120 a year are needed of the pin that anchors a pair of extension springs in the link of an arm support.

- Datum: the middle of the link, Z across it.
- The link is an aluminium channel, 47 mm wide outside, with flanges 2.28 mm thick and a reamed 8.00 mm hole through both.
- The two springs hook on at Z -11.5 and 11.5, with closed eyes of wire up to 2.5 mm. Each pulls with up to 310 N, square to the pin.
- The springs are 18 mm thick and must not wander: a 3.8 mm tongue runs between them, and the flanges are 0.7 mm away outside.
- The eyes swivel a little whenever the link moves.
- Patients' sleeves brush the link's outside, so nothing may stand out there or work loose.

Any head, clip or nut would stand outside the flanges. So the pin is plain, 47 mm long, flush at both ends, and held by its fit alone: 8.06 mm in the 8.00 mm holes.

Two grooves, 2.8 mm wide and 0.5 mm deep, hold the spring eyes near ±11.5 mm. They are wide enough for 2.5 mm wire to swivel. The eyes pass over the full 8.06 mm as the pin is pressed through them, so their bore must be larger than that.

The grooves are no wider because the springs have just 0.6 mm to the tongue and 0.7 mm to the flanges. The round wire meets a groove's edge when it is 0.5 mm off the middle; in a groove 4 mm wide it would go 1.0 mm. The grooves' edges are broken by 0.1 mm, since the near flange's hole can spring back by 0.03 mm into each groove that passes. Square edges would shave the hole on their way through and loosen the fit there.

Each spring's pull acts 10.9 mm inside its flange, which gives 3.4 N·m. At a groove, where 7.06 mm is left, that is 98 MPa, under half the yield of 303 stainless. This steel turns freely and needs no coating that the eyes would rub off.

The pin is turned and grooved against the tailstock, then faced to length. Chamfers of 0.5 mm lead it into the holes.

The part in FreeCAD (millimetres):

```python
"""Anchor pin."""

import FreeCAD as App
import Part
from FreeCAD import Vector

EDGE = 0.5
PIN_D = 8
CHANNEL_W = 47
LIFT_SPRING_Y = 11.5


def across(width):
    return -width / 2, width / 2


ANCHOR_PIN_D, ANCHOR_GROOVE_W, ANCHOR_GROOVE_DEPTH, ANCHOR_GROOVE_BREAK = PIN_D + 0.06, 2.8, 0.5, 0.1


def make_anchor_pin():
    """It has a groove for each spring's eye."""
    radius = ANCHOR_PIN_D / 2
    bottom, top = across(CHANNEL_W)
    points = [(0, bottom), (radius - EDGE, bottom), (radius, bottom + EDGE)]
    for z in across(2 * LIFT_SPRING_Y):
        low, high = z - ANCHOR_GROOVE_W / 2, z + ANCHOR_GROOVE_W / 2
        # The grooves' edges are broken: left square, they would shave the near flange's hole
        points += [
            (radius, low - ANCHOR_GROOVE_BREAK),
            (radius - ANCHOR_GROOVE_BREAK, low),
            (radius - ANCHOR_GROOVE_DEPTH, low),
            (radius - ANCHOR_GROOVE_DEPTH, high),
            (radius - ANCHOR_GROOVE_BREAK, high),
            (radius, high + ANCHOR_GROOVE_BREAK),
        ]
    points += [(radius, top - EDGE), (radius - EDGE, top), (0, top)]
    section = Part.Face(Part.makePolygon([Vector(x, 0, z) for x, z in points + points[:1]]))
    return section.revolve(Vector(0, 0, 0), Vector(0, 0, 1), 360)


result = make_anchor_pin()
Part.show(result)
```
